- Carries a robot's forearm on its roll axis and lets the wrist cables through its middle.
- Datum: output face of the roll reducer; distances toward the forearm, mm.
- Reducer: Ø62 rim, six M5 on Ø44.
- Cable guide tube: Ø20 spigot through the centre, three M3 on Ø26.
- Ball bearing 70 × 90 × 10 from 34 to 44; it must be fixed axially on this part.
- Shaft seal 75 × 95 × 10 from 46 to 56, where the fixed housing ends; housing bore Ø84 behind it.
- Forearm: joint face at 66, Ø64 bore, eight M6 on Ø120 (13° each side of 0° and 180°, 7° each side of 90° and 270°), Ø6 dowel at R59 and 52°; angles run anticlockwise, seen from the forearm.
- Housing's zero mark: on its outside at 0°; a mark on this part lines up with it when the roll axis is at zero.
- About 46 N m bending, 44 N m peak torque.
- Coolant outside, grease within; 400 a year.

One part has to offer a bearing seat, a seal track and a firm pin hole, so I take steel. C45 is turned, and the seat and track are ground.

An 8 mm web bolts to the reducer, and a Ø62 recess 3 mm deep fits over the reducer's rim to centre the shaft. At 22 mm radius, 44 N m is 2 kN, which six M5 hold by friction. Beyond the web the shaft is bored to Ø56 for the cables.

The bearing sits on Ø70.01 between a snap ring and the step up to Ø75, and that step is also the seal's track. At the ring's groove the wall is still 6 mm.

The Ø136 flange is 9 mm thick and runs 1 mm clear of the housing. A Ø64 spigot centres the forearm. The dowel hole is reamed to 5.99 mm, so the pin stays in the shaft.

CAD program (CadQuery, mm):

```python
"""Roll shaft, with +z toward the forearm. The reducer's output face, the brief's datum, is at z = 156."""

from math import cos, radians, sin
import cadquery as cq

LEAD_IN = 0.5
SLIP = 0.03
PRESS = 0.01
CLEARANCE = {3: 3.4, 4: 4.5, 5: 5.5, 6: 6.6, 8: 9, 10: 11}


def polar(r, angle):
    return r * cos(radians(angle)), r * sin(radians(angle))


def circle(d, count, start=0):
    return [polar(d / 2, start + 360 * k / count) for k in range(count)]


DOWEL_D = 6
ZERO_MARK = (2, 0.5)

COLLAR_X = 212
ROLL_SEAT_X = 122
ROLL_BEARING, ROLL_SEAL, ROLL_BEARING_X = (70, 90, 10), (75, 95, 10), 190
OUTPUT_SPOTS, OUTPUT_FACE = circle(44, 6), 34
ROOT_X = 222
ROOT_D = 136
ROOT_SPIGOT = 64
SHAFT_WEB = (ROLL_SEAT_X + OUTPUT_FACE, ROLL_SEAT_X + OUTPUT_FACE + 8)
TUBE_SPIGOT = 20
TUBE_SPOTS = circle(26, 3, 30)
SHAFT_SEAT, SHAFT_SHOULDER = ROLL_BEARING_X - 5, ROLL_BEARING_X + ROLL_BEARING[2]
SNAP_RING = (68.2, 72.8, 1.5)  # SW 70
SNAP_GROOVE = (SNAP_RING[0], ROLL_BEARING_X - 1.6, ROLL_BEARING_X)
SHAFT_STEPS = [(ROLL_BEARING[0] - 0.7, SHAFT_WEB[0] - 3, SHAFT_SEAT), (ROLL_BEARING[0] + PRESS, SHAFT_SEAT, SHAFT_SHOULDER),
               (ROLL_SEAL[0], SHAFT_SHOULDER, COLLAR_X + 1), (ROOT_D, COLLAR_X + 1, ROOT_X), (ROOT_SPIGOT - SLIP, ROOT_X, ROOT_X + 4)]
SHAFT_BORES = [(62, SHAFT_WEB[0] - 3, SHAFT_WEB[0]), (TUBE_SPIGOT, *SHAFT_WEB), (56, SHAFT_WEB[1], ROOT_X + 4)]
ROOT_SPOTS = [polar(60, a + b) for a, spread in ((0, 13), (90, 7), (180, 13), (270, 7)) for b in (-spread, spread)]
ROOT_DOWEL = [polar(59, 52)]


def contour(steps, way, edge):
    """The line along steps of (diameter, from, to), with its outer corners chamfered; way is 1 on a shaft and -1 in a bore."""
    line = []
    for k, (d, z0, z1) in enumerate(steps):
        drops = [way * (d - steps[n][0]) / 2 if 0 <= n < len(steps) else 2 * edge for n in (k - 1, k + 1)]
        first, last = (max(0, min(edge, drop)) for drop in drops)
        line += [(d / 2 - way * first, z0), (d / 2, z0 + first), (d / 2, z1 - last), (d / 2 - way * last, z1)]
    return list(dict.fromkeys((round(r, 4), round(z, 4)) for r, z in line))


def holes(z, spots, d, depth):
    """Drills along z from this level; a negative depth goes down."""
    return cq.Workplane("XY", origin=(0, 0, z)).pushPoints(spots).circle(d / 2).extrude(depth)


shaft = (
    cq.Workplane("XZ")
    .polyline(contour(SHAFT_STEPS, 1, LEAD_IN) + contour(SHAFT_BORES, -1, LEAD_IN)[::-1])
    .close()
    .revolve(360, (0, 0, 0), (0, 1, 0))
)

# snap ring groove
neck_d, neck_z0, neck_z1 = SNAP_GROOVE
shaft = shaft.cut(
    cq.Workplane("XY", origin=(0, 0, neck_z0))
    .circle(neck_d / 2 + 2.4)
    .circle(neck_d / 2)
    .extrude(neck_z1 - neck_z0)
)

shaft = (
    shaft
    .cut(holes(ROOT_X, ROOT_SPOTS, 6, -11.5))  # forearm screws
    .cut(holes(ROOT_X, ROOT_DOWEL, DOWEL_D - PRESS, -10))  # forearm dowel
    .cut(holes(SHAFT_WEB[0], OUTPUT_SPOTS, CLEARANCE[5], 9))  # output screws
    .cut(holes(SHAFT_WEB[0], TUBE_SPOTS, 3, 9))  # tube screws
)

# zero mark, with its drill point
mark_d, mark_depth = ZERO_MARK
shaft = shaft.cut(
    cq.Workplane("XZ", origin=(ROOT_D / 2, 0, COLLAR_X + 4))
    .polyline([(0.5, 0), (0.5, mark_d / 2), (-mark_depth, mark_d / 2), (-mark_depth - 0.3 * mark_d, 0)])
    .close()
    .revolve(360, (0, 0, 0), (1, 0, 0))
)

result = shaft
```
